Four links, two crossed pairs, raise a crawler's camera deck, and one shape should serve all positions. The end pivots are 280 mm apart. The lower end is pressed on an 8 mm shaft, 11 mm above the chassis, where a 3 mm rail foot lies beneath it. The middle takes a 10 mm bush or pin head, the upper end a 10 mm bush, with the deck 10 mm above its axis. The two link planes are 6 mm apart, with a 1 mm bush flange between. Links swing from 6 to 55 degrees. If the deck jams under a pipe's roof at 55 degrees, a lower end can see 850 N upright, or 1,890 N if the push lies at the deck's front end; the controller normally stops the drive long before. The links get wet with sewage. We build 800 a year.

Room decides the ends and bending decides the middle. The lower eye has a radius of 7.5 mm, because only 8 mm is free above the rail; the upper one has 9 mm under the deck's 10 mm. The middle is 24 mm wide, and straight flanks taper to both ends. Sheet of 4.76 mm fits the 6 mm pitch with its bush flange.

I laser-cut the links from 304 and drill and ream the three holes through a jig, 8, 10 and 10 mm, so that all four match in length.

Round the middle hole the section modulus is 4.76 x (24³ - 10³) / (6 x 24) = 424 mm³. A jam with 850 N bends it with 850 x cos 55 x 140 / 424 = 161 MPa, below the 210 MPa yield. With 1,890 N it would be about 360 MPa and the link would bend, so it relies on the controller to stop the lift sooner.

The model, in CadQuery:

```python
"""Scissor link. From its middle eye, which takes a bush or the centre pin: the foot at -x is pressed on a cross shaft, the top at +x takes a bush."""

import math
import cadquery as cq

LINK_L, LINK_T, LINK_FOOT_R, LINK_MID_R, LINK_TOP_R = 280, 4.76, 7.5, 12, 9
PIN = 8
BUSH_D = 10

half = LINK_L / 2


def flank(end, r, s):
    """Ends of the straight flank on side s, at the middle eye and at the end eye."""
    lean = (LINK_MID_R - r) / end
    rise = s * math.sqrt(1 - lean**2)
    return (LINK_MID_R * lean, LINK_MID_R * rise), (end + r * lean, r * rise)


foot_mid_up, foot_up = flank(-half, LINK_FOOT_R, 1)
foot_mid_low, foot_low = flank(-half, LINK_FOOT_R, -1)
top_mid_up, top_up = flank(half, LINK_TOP_R, 1)
top_mid_low, top_low = flank(half, LINK_TOP_R, -1)

result = (
    cq.Workplane("XY")
    .moveTo(*foot_up)
    .lineTo(*foot_mid_up)
    .threePointArc((0, LINK_MID_R), top_mid_up)
    .lineTo(*top_up)
    .threePointArc((half + LINK_TOP_R, 0), top_low)
    .lineTo(*top_mid_low)
    .threePointArc((0, -LINK_MID_R), foot_mid_low)
    .lineTo(*foot_low)
    .threePointArc((-half - LINK_FOOT_R, 0), foot_up)
    .close()
    .extrude(LINK_T / 2, both=True)
    .faces(">Z")
    .workplane(origin=(0, 0, 0))
    .pushPoints([(-half, 0)])
    .hole(PIN)
    .faces(">Z")
    .workplane(origin=(0, 0, 0))
    .pushPoints([(0, 0), (half, 0)])
    .hole(BUSH_D)
)
```
